- Takes about 17 W of heat from a sealed pump motor into the water flowing past, and carries the shaft's seal.
- Datum: the motor's front face, on the shaft's axis; z points up into the water.
- Motor: 54 mm across; pilot boss 20 mm, 1.5 mm high; two M4 threads at y ±18 mm; shaft 8 mm.
- Plastic cover, z 0 to 3.5: opening 50.6 mm, with two opposite keys on the x axis, 5 mm wide and 1.7 mm high from z 0, reaching in to radius 23.8 mm. A groove around the opening, 1.5 mm deep, holds an O-ring 50 x 2.
- Shaft seal: 8 x 22 x 7 mm, rubber rim, 0.2 mm oversize.
- Screw seals: O-rings 4 x 1.
- Room above: radius 32.5 mm, up to z 14, where the impeller starts.
- Salt and chlorinated water, 0.5 bar. 40,000 a year.

Plastic would keep the heat in. Through 3 mm of stainless, 17 W over the motor's face costs only about 2 K, so even this poor conductor is good enough, and 316 stands salt and chlorine.

The seal seat, key notches and dish would mean several cuts on every piece. At 40,000 a year it is moulded from metal powder and sintered. The seal's oversize rubber rim takes up the seat's sintering tolerance.

A 50 mm plug passes through the cover and meets the motor over a film of heat-conducting paste. A 63 mm rim lies on the cover and squeezes the O-ring from 2 to 1.5 mm. The two motor screws therefore clamp the cover between rim and motor, and the notches over its keys stop the plate from turning.

The plug reaches 3.5 mm below the rim, just the cover's thickness. A cover moulded 0.1 mm too thick therefore holds the plug off the motor, and in a bare joint 0.1 mm of air over their 1,550 mm² of contact would cost about 40 K. So heat-conducting paste fills this joint: at 1 W/mK, 0.1 mm of it costs about 1 K. It is spread on the plug's face before the motor is screwed on, and afresh whenever the two have been parted.

The top is dished to a 3 mm floor, so water comes close to the motor. The seal's nose ends at z 12, 2 mm below the impeller. Small counterbores hold the O-rings under the screw heads.

The part in CadQuery (millimetres):

```python
"""Cooling plate. The pump motor is screwed to it, with heat-conducting paste between them, and the pump's inflow washes its top. It carries the shaft's seal; the cover lies between its rim and the motor. The motor's front face, the brief's z 0, is at z 140 here."""

import cadquery as cq

SIDES = (-1, 1)
wall = 2.5
drum_top = 140.0
unit_wall = 3.5
cover_top = drum_top + unit_wall
seal_d = 22.0
seal_w = 7.0
pump_bolts = 18.0
plate_r = 25.0
plate_rim = 31.5
plate_t = 3.0

nose_top = cover_top + 8.5


def sealed_screw_holes(body, z, points):
    """Clearance holes with a seat for an O-ring 4 x 1 under the screw's head."""
    return (
        body.copyWorkplane(cq.Workplane("XY", origin=(0, 0, z)))
        .pushPoints(points)
        .cboreHole(2 * 2.15, 2 * 3.25, 0.8)
    )


def plate_keys(play):
    return (
        cq.Workplane("XY", origin=(0, 0, drum_top))
        .pushPoints([(s * (plate_r - 0.1 - play / 2), 0) for s in SIDES])
        .rect(2.2 + play, 5 + 2 * play)
        .extrude(1.7 + play)
    )


floor, rim_top = drum_top + plate_t, cover_top + wall
plate = (
    cq.Workplane("XZ")
    .polyline([
        (8, drum_top + 1.6),
        (10.05, drum_top + 1.6),
        (10.05, drum_top),
        (plate_r - 0.4, drum_top),
        (plate_r, drum_top + 0.4),
        (plate_r, cover_top),
        (plate_rim, cover_top),
        (plate_rim, rim_top),
        (plate_r - 2.3, rim_top),
        (plate_r - wall, floor),
        (13.5, floor),
        (13.3, nose_top),
        (seal_d / 2 + 0.5, nose_top),
        (seal_d / 2, nose_top - 0.6),
        (seal_d / 2, nose_top - seal_w),
        (8, nose_top - seal_w),
    ])
    .close()
    .revolve(360, (0, 0, 0), (0, 1, 0))
)
plate = sealed_screw_holes(plate, floor, [(0, s * pump_bolts) for s in SIDES])
plate = plate.cut(plate_keys(0.1))

result = plate
```
